Design a propeller blade that folds. The rotor turns clockwise seen from above; two blades lift 85 N in hover and 170 N at full speed.

Sizes in mm from the blade's pivot, which lies 38 from the shaft:
- It turns on a fixed steel bush, 14 diameter, between two washers 24 across, with 13 between them. A wave spring presses the upper washer down and lets it rise 0.4, so the root needs no play in its thickness.
- A spacer 7 across stands 20 from the pivot toward the shaft. The root must pass it as the blade swings 128° from straight.
- The neighbouring rotor's centre is 900 away, with an equal propeller. Keep at least 70 between the tips.
- The pull at the pivot is about 2.3 kN at full speed.

Blades get broken in the field, so they must be cheap and alike in weight. 1,200 a year.

A twisted, tapering blade that must repeat closely and cost little suits injection moulding. I use PA6 with 30% glass, gated at the root.

The tip lies 372 from the pivot, so the propeller is 820 across and the tips clear by 80. The chord is widest, 72 (68 seen from above), near 80 from the pivot and narrows toward the tip. At 80 the section is pitched about 19°, at 280 about 12°.

The root is an unbroken ring, 24 across and 13 thick, with a 14.15 bore. Its two sides give (24 − 14.15) × 13 = 128 mm², so 2.3 kN makes 18 MPa on average, and more at the bore's edge. Its round end passes the spacer with 4.5 to spare. At 128° the root's flat side comes nearest: 20 × sin 52° − 12 − 3.5 = 0.26, of which the play on the bush can take 0.08. It only just passes, so I check this swing on the first mouldings.

A rib on top stiffens the neck where lift bends it. Slots cored from below keep the thick neck from sinking as it cools. Its strength at full thrust is still to be tested.

CAD program (build123d, mm):

```python
"""Clockwise blade."""

import math
from functools import cache
from build123d import *

ROOT_W, ROOT_T, ROOT_END = 24, 13, 14
EYE_BUSH_D = 14
BLADE_ROWS = [  # span; leading and trailing edge across; their heights; thickness
    (12, 11, -11, 0, 0, 9.2), (20, 12, -13, 0.5, -0.5, 9), (35, 17, -26, 3.5, -4, 6.8), (55, 21, -40, 7, -10, 4.9),
    (80, 23, -45, 9, -14.5, 4.7), (120, 23, -44, 9, -12.5, 4.5), (200, 20, -37, 8, -6.5, 4), (280, 17, -27, 7.5, -1.5, 3.2),
    (340, 14, -19, 7.5, 2, 2.5), (362, 11.5, -16.5, 7.5, 3.5, 2), (372, 3, -11, 6.7, 4.6, 1.6)]
CAMBER, TRAILING_T = 0.035, 0.9
SPINE_ROWS = [(13, 0, 3, 13, 6.4), (35, 1, 3, 11, 6), (55, 1, 3.6, 7, 4.4), (85, 1, 3.6, 2, 1.2)]  # the rib on the neck: span, middle across and up, width, height
NECK_CORE_W = 3
NECK_CORES = [((12, 6.6, 2.6), (46, 10, 2.4)), ((12.5, 0, 3.2), (66, 1, 3)), ((12, -6.6, 2.6), (46, -7.5, -1.2))]  # ends of their floors
ROOT_CORES = [(7.6, side * 8.6, 3.5) for side in (-1, 1)]  # core pins in the root's corners
UNDER = (Align.CENTER, Align.CENTER, Align.MAX)
CUT = Mode.SUBTRACT
UP = (0, 0, 1)


def bore(diameter, depth):
    Cylinder(diameter / 2, depth, align=UNDER, mode=CUT)


def blade_stations(count=36):
    """Rows at even steps, on curves that pass through BLADE_ROWS and never overshoot them."""
    rows = BLADE_ROWS
    steps = [math.hypot(b[0] - a[0], 3 * (b[1] - a[1]), 3 * (b[2] - a[2])) for a, b in zip(rows, rows[1:])]
    rates = [[(v - u) / h for u, v in zip(a, b)] for a, b, h in zip(rows, rows[1:], steps)]
    slopes = [rates[0], *([2 * p * q / (p + q) if p * q > 0 else 0 for p, q in zip(a, b)] for a, b in zip(rates, rates[1:])), rates[-1]]
    stations = []
    for i in range(count):
        s, k = i * sum(steps) / (count - 1), 0
        while k < len(steps) - 1 and s > steps[k]:
            s, k = s - steps[k], k + 1
        t, h = s / steps[k], steps[k]
        stations.append([(1 + 2 * t) * (1 - t) ** 2 * a + t * (1 - t) ** 2 * h * p + t * t * (3 - 2 * t) * b + t * t * (t - 1) * h * q
                         for a, b, p, q in zip(rows[k], rows[k + 1], slopes[k], slopes[k + 1])])
    return stations


def aerofoil(span, lead, trail, lead_z, trail_z, thickness, count=20):
    """One section: oval at the root, a cambered foil with a blunt trailing edge from 50 mm on."""
    foil = min(max((span - ROOT_END) / 36, 0), 1)
    points = []
    for k in range(count):
        turn = 2 * math.pi * (k + 0.5) / count
        along = (1 - math.cos(turn)) / 2
        full = abs(math.sin(turn)) * (1 + foil * 0.6 * math.cos(turn)) / (1 + foil * 0.14)
        half = TRAILING_T / 2 * abs(math.sin(turn)) ** 0.3 + (thickness - TRAILING_T) / 2 * full
        middle = lead_z + (trail_z - lead_z) * along + foil * CAMBER * (lead - trail) * 4 * along * (1 - along)
        points.append((span, lead + (trail - lead) * along, middle + math.copysign(half, math.sin(turn))))
    points = points[count // 4:] + points[:count // 4]
    return Face(Wire([Edge.make_spline(points, periodic=True, parameters=list(range(count + 1)))]))


@cache
def make_blade_ccw():
    """The eye is an unbroken ring on a wide bush: about 50 MPa at the 2.3 kN of full speed, and half that in hover."""
    with BuildPart() as blade:
        with BuildSketch():
            Circle(ROOT_W / 2)
            Rectangle(ROOT_END, ROOT_W, align=(Align.MIN, Align.CENTER))
        extrude(amount=ROOT_T / 2, both=True, taper=1.5)
        loft([aerofoil(*row) for row in blade_stations()])
        for span, y, z, width, height in SPINE_ROWS:
            with BuildSketch(Plane.YZ.offset(span)), Locations((y, z)):
                Ellipse(width / 2, height / 2)
        loft()
        for start, end in NECK_CORES:  # the neck is cored out from below
            run = Vector(end) - Vector(start)
            with BuildSketch(Plane(start, x_dir=run, z_dir=run.cross(Vector(UP).cross(run)))):
                SlotCenterPoint((run.length / 2, 0), (0, 0), NECK_CORE_W)
            extrude(amount=-ROOT_T, taper=-2, mode=CUT)
        with Locations(*ROOT_CORES):
            bore(NECK_CORE_W, ROOT_T)
        with Locations((0, 0, ROOT_T / 2)):
            bore(EYE_BUSH_D + 0.15, ROOT_T)
    return blade.part


with BuildPart() as blade:
    add(make_blade_ccw())
    mirror(about=Plane.XZ, mode=Mode.REPLACE)

result = blade.part
```
